This piece carries a prosthetic hand and turns with it, by hand, under a glove, on a fixed friction wrist. Heights from the fixed ring's underside: an M14 x 0.75 nut from 0.4 mm, shims 14.1 by 20 stopping at 4.5, a washer with flats 14.4 apart from 5.1 to 6.3, a 16.1 bush from 7.4 to 10.1, a contact socket (M10 x 0.5, 4.5 long, 12 mm flange, 9.3 below) seated at 10.2, a friction washer 31 by 36.6 topping out at 11, and the frame at 14.3 with M2.5 threads at x, y (0.3, 11), (9, 8.5), (6, -10) and a 2.5 dowel at (5, 12). It holds a 3 mm stop pin at radius 13, 200° from x, takes 260 N of spring, 5 N m of tightening on the nut, 1.8 N m of twist, 4.8 N m of tilt before the washer with flats lands on the nut, and 11 N m of tilt when 100 N knocks the thumb's tip from the side, and has 41 mm of diameter free; 1,500 a year are needed.

Nearly every interface is round and on one axis, so the hub is turned from 6061 bar, then milled and drilled.

- The 40 mm flange covers the friction washer with 1.7 mm to spare all round. A 30.8 mm step under it centres the washer.
- The three screws are countersunk into that step from below, so the washer never runs over a head.
- The spigot is 16 mm, 0.1 under its bush. Its flats are 14.2 apart, just wider than the M14 thread, so they don't cut it.
- A 12.8 mm relief above the thread lets the shims seat square on the shoulder at 4.5.
- That relief is the weakest section, with 1.4 mm of wall over the socket's 10 mm thread. The knock's tilt bends it with at most 11,000 / 129 = 85 MPa. The nut, tightened against the shims, pulls it with about 5,000 / (0.2 x 14) = 1,800 N over 50 mm², another 36 MPa. Together that is 121 MPa, half of the 240 at which 6061-T6 bar may yield, so aluminium of that temper is enough.
- The stop pin's hole is 2.98 for a press fit; the dowel's is 2.52, so the frame lifts off.

CAD program (build123d, mm):

```python
"""Wrist hub."""

import math
from build123d import *

def polar(radius, angle, about=(0, 0)):
    return about[0] + radius * math.cos(math.radians(angle)), about[1] + radius * math.sin(math.radians(angle))


FOOT_Z = 14.3
FOOT_SCREWS, FOOT_DOWEL, FOOT_DOWEL_D = [(0.3, 11), (9, 8.5), (6, -10)], (5, 12), 2.5  # (x, y) on the hub
RING_H = 10
RING_WEB = (7.3, 9.3)
WRIST_GAP = 0.3
HUB_D, SPIGOT_D, SPIGOT_END, SPIGOT_FLATS, HUB_BORE = 40, 16, 0.4, 14.2, 9.5
NUT_THREAD, NUT_RELIEF = (14, 0.75), (12.8, 1.2)
WRIST_STOP_R = 13
WRIST_STOP_WAY = 200
WRIST_STOP_D = 3
FRICTION_BORE = 31
FRICTION_T = 1
KEYED_T = 1.2
SHOULDER_GAP = 0.6
SOCKET_THREAD = (10, 0.5, 4.5)
SOCKET_FLANGE = (12, 0.8)
SOCKET_SEAT_Z = 10.2


def stepped(start, *steps, bore=False):
    """The points (radius, z) of a turned outline or bore."""
    points, way = [], 1 if bore else -1
    for step in steps:
        d, end, first, last = (*step, 0, 0)[:4]
        points += [(d / 2 + way * first, start), (d / 2, start + first), (d / 2, end - last), (d / 2 + way * last, end)]
        start = end
    return [p for p, q in zip(points, [None, *points]) if q is None or math.dist(p, q) > 1e-6]


def half_section(outside, inside=None):
    inside = inside or [(0, outside[0][1]), (0, outside[-1][1])]
    return Face(Wire.make_polygon([(r, 0, z) for r, z in outside + inside[::-1]]))


HUB_Z, KEYED_Z = RING_H + WRIST_GAP, RING_WEB[0] - FRICTION_T - KEYED_T
SHOULDER_Z = KEYED_Z - SHOULDER_GAP
SPIGOT_THREAD_END, SOCKET_TAP_Z = SHOULDER_Z - NUT_RELIEF[1], SOCKET_SEAT_Z - SOCKET_THREAD[2] - 1.5
HUB_OUTSIDE = stepped(SPIGOT_END, (NUT_THREAD[0], SPIGOT_THREAD_END, 0.5), (NUT_RELIEF[0], SHOULDER_Z), (SPIGOT_D, HUB_Z, 0.15), (FRICTION_BORE - 0.2, RING_H + FRICTION_T, 0.2), (HUB_D, FOOT_Z, 0.3, 0.3))
HUB_INSIDE = stepped(SPIGOT_END, (HUB_BORE, SOCKET_SEAT_Z, 0.3), (SOCKET_FLANGE[0] + 0.4, FOOT_Z, 0, 0.8), bore=True)
FLATS_TOP = RING_WEB[0] - 0.3

with BuildPart() as hub:
    revolve(half_section(HUB_OUTSIDE, HUB_INSIDE), Axis.Z)
    with BuildSketch(Plane.XY.offset(SOCKET_TAP_Z)):
        Circle(SOCKET_THREAD[0] / 2)
    extrude(amount=SOCKET_SEAT_Z - SOCKET_TAP_Z, mode=Mode.SUBTRACT)
    with BuildSketch():
        with GridLocations(SPIGOT_FLATS + 4, 0, 2, 1):
            Rectangle(4, SPIGOT_D)
    extrude(amount=FLATS_TOP, mode=Mode.SUBTRACT)
    with Locations(*[Pos(*spot, HUB_Z) * Rot(180, 0, 0) for spot in FOOT_SCREWS]):
        CounterSinkHole(2.7 / 2, 5.7 / 2, counter_sink_angle=90)
    with Locations((*FOOT_DOWEL, FOOT_Z)):
        Hole((FOOT_DOWEL_D + 0.02) / 2)
    with Locations((*polar(WRIST_STOP_R, WRIST_STOP_WAY), FOOT_Z)):
        Hole((WRIST_STOP_D - 0.02) / 2)

result = hub.part
```
